A robot arm's upper arm turns between two shoulder cheeks, and opposite its drive it runs on this part, through which a 13 mm thick harness passes and twists. Measured from the cheek's outer face and the joint's axis, x toward the motor, the cheek is 9.5 mm thick with a 48 mm bore and M4 threads on 57 mm at 35, 145, 215 and 325°; the arm's 35 × 47 × 7 bearing lies from 11.5 to 18.5 mm inward, and cover bosses 8 mm across stand on the face at (9.8, -34.1) and (-9.8, 34.1). The bearing load reaches about 2.5 kN, and a 10 mm stop pin at x = -33, pressed through the cheek, takes 2.5 kN at its inner end and needs support at its outer one; 800 a year.

The harness comes first: the bore is 29 mm, more than twice the bundle, and widens at both ends, to 32 mm inside and 46 mm outside, so no edge rubs the wires as they twist.

Around it the bearing seat is 35 mm, which leaves 3 mm of wall at its shoulder. With 2.5 kN acting 3.5 mm from there, bending is about 4 MPa, so 7075 aluminium does easily. The 48 mm pilot and the seat are turned in one chucking, so the arm's two bearings line up.

The 4 mm flange is 79 mm long, to reach past the stop pin. Its reamed 10 mm hole lengthens the pin's hold from 9.5 to 13.5 mm. Across, I mill the flange to 49 mm, since a full disc would run into the cover bosses. Four M4 screws hold it.

The model, in FreeCAD:

```python
"""Trunnion."""

import FreeCAD as App
import Part
from FreeCAD import Vector
import math

STOPS = {"J2": (66, 10, 9.5, 6), "J3": (60, 6, 9.5, 6), "J5": (34, 5, 5.5, 3)}  # circle, pin, depth of its groove, height of the pads
WIDE_PLAY = 0.08
TIGHT = 0.02
LEAD_IN = 0.5
CLEAR = {2: 2.4, 2.5: 2.9, 3: 3.4, 4: 4.5, 5: 5.5, 8: 9}
SUPPORT_BEARING = (35, 47, 7)
SUPPORT_AT = -18.5
SUPPORT_BORE = 48
TRUNNION_T = 4
TRUNNION_CIRCLE = 57


def polar(radius, angle):
    return (radius * math.cos(math.radians(angle)), radius * math.sin(math.radians(angle)))


def stepped(start, *steps, chamfer=LEAD_IN):
    """A turned contour as (radius, z), from z = start through steps of (diameter, up to z), its outer corners chamfered."""
    points = []
    for k, (d, end) in enumerate(steps):
        drops = [(d - steps[n][0]) / 2 if 0 <= n < len(steps) else math.inf for n in (k - 1, k + 1)]
        first, last = (max(min(chamfer, 0.4 * drop, 0.4 * (end - start)), 0) for drop in drops)
        points += [(d / 2 - first, start), (d / 2, start + first), (d / 2, end - last), (d / 2 - last, end)]
        start = end
    return list(dict.fromkeys(points))


def spun(outside, inside):
    """A body of revolution about z between two contours."""
    points = [Vector(r, 0, z) for r, z in inside + outside[::-1]]
    face = Part.Face(Part.makePolygon(points + points[:1]))
    return face.revolve(Vector(0, 0, 0), Vector(0, 0, 1), 360)


def hole(point, d, depth):
    """A through hole, from the top of the flange down."""
    return Part.makeCylinder(d / 2, depth + 1, Vector(point[0], point[1], TRUNNION_T - depth - 0.5))


TRUNNION_SCREWS = [polar(TRUNNION_CIRCLE / 2, angle) for angle in (35, 145, 215, 325)]

TRUNNION_INSIDE = [(16, SUPPORT_AT), (14.5, SUPPORT_AT + 3), (14.5, -6), (16, -1), (20, TRUNNION_T - 1), (23, TRUNNION_T)]  # bell mouths for the harness


def trunnion(joint):
    """Contours and cuts. The flange backs the outer end of the stop pin."""
    circle, pin, *_ = STOPS[joint]
    flange_d = circle + pin + 3
    outside = stepped(SUPPORT_AT, (SUPPORT_BEARING[0] + TIGHT / 2, SUPPORT_AT + SUPPORT_BEARING[2]), (38, -9), (SUPPORT_BORE - WIDE_PLAY, 0), (flange_d, TRUNNION_T))
    body = spun(outside, TRUNNION_INSIDE)

    # flats
    width, height = flange_d + 4, 49
    body = body.common(Part.makeBox(width, height, TRUNNION_T - SUPPORT_AT + 2, Vector(-width / 2, -height / 2, SUPPORT_AT - 1)))

    # screws and stop pin
    holes = [hole(point, CLEAR[4], TRUNNION_T) for point in TRUNNION_SCREWS]
    holes.append(hole((-circle / 2, 0), pin, TRUNNION_T))
    return body.cut(holes).removeSplitter()


result = trunnion("J2")
Part.show(result)
```
